At the rear end of a drone's nylon tail sits an M4 eye bolt, to which one parachute line is tied. The bolt screws into a threaded insert, 5 mm across, which could be drawn out of the nylon. Something has to hold it in.

- Datum: the eye bolt's axis, on the tail's flat end face.
- The face is about 30 mm wide at the datum. It is rounded above and ends about 16 mm over it.
- Two 2.9 mm self-tapping screws can go into the nylon, 9 mm to the left and right of the datum.
- A lamp begins 23 mm below the datum.
- Pull: up to 100 N out of the tail.
- The eye's 10 mm collar bears on the part.
- Rain and exhaust. 20 a year.

The simplest retainer is a flat plate over the insert, with a hole that passes the bolt but not the insert. A 4.5 mm hole does this, since the insert measures 5 mm.

The two screws carry the plate at 9 mm on either side. A pull of 100 N in the middle bends it with 100 × 18 / 4 = 450 N mm. Across the hole 9.5 mm of steel remains; at 1.5 mm thick that makes 3.6 mm³ and about 125 MPa. Stainless 304 yields at about 215 MPa and needs no paint in the exhaust.

The outline is 26 × 18 mm. That leaves about 4 mm from each screw's axis to the edge and stays clear of the lamp. The upper corners have 6 mm radii to keep inside the rounded tail; the lower ones have 2 mm. A small notch is cut in the middle of the lower edge.

Laser cutting gives the whole shape, and tumbling takes off the burr.

The part in CadQuery (millimetres):

```python
"""Eye plate. Holds the eye's insert in against the bridle's pull; X points up."""

import cadquery as cq

HANDS = (-1, 1)  # right, left, seen from behind the tail
CLEAR = {2.5: 2.9, 2.9: 3.4, 3: 3.4, 4: 4.5, 5: 5.5, 6: 6.6, 8: 9, 10: 11}
EYE_PLATE, EYE_PLATE_SCREWS = (26, 18, 1.5), [(0, hand * 9) for hand in HANDS]  # width, height, thickness


def window(place, size, t):
    length, width, radius = size
    return (
        cq.Workplane("XY")
        .box(length, width, t, centered=(True, True, False))
        .edges("|Z")
        .fillet(radius)
        .translate((*place, 0))
    )


width, high, t = EYE_PLATE
result = (
    cq.Workplane("XY")
    .box(high, width, t, centered=(True, True, False))
    .edges("|Z and >X")
    .fillet(6)
    .edges("|Z and <X")
    .fillet(2)
    .cut(window((-high / 2, 0), (8, 9, 1.5), t))
    .faces(">Z")
    .workplane(origin=(0, 0, t))
    .hole(CLEAR[4])
    .pushPoints(EYE_PLATE_SCREWS)
    .hole(CLEAR[2.9])
)
```
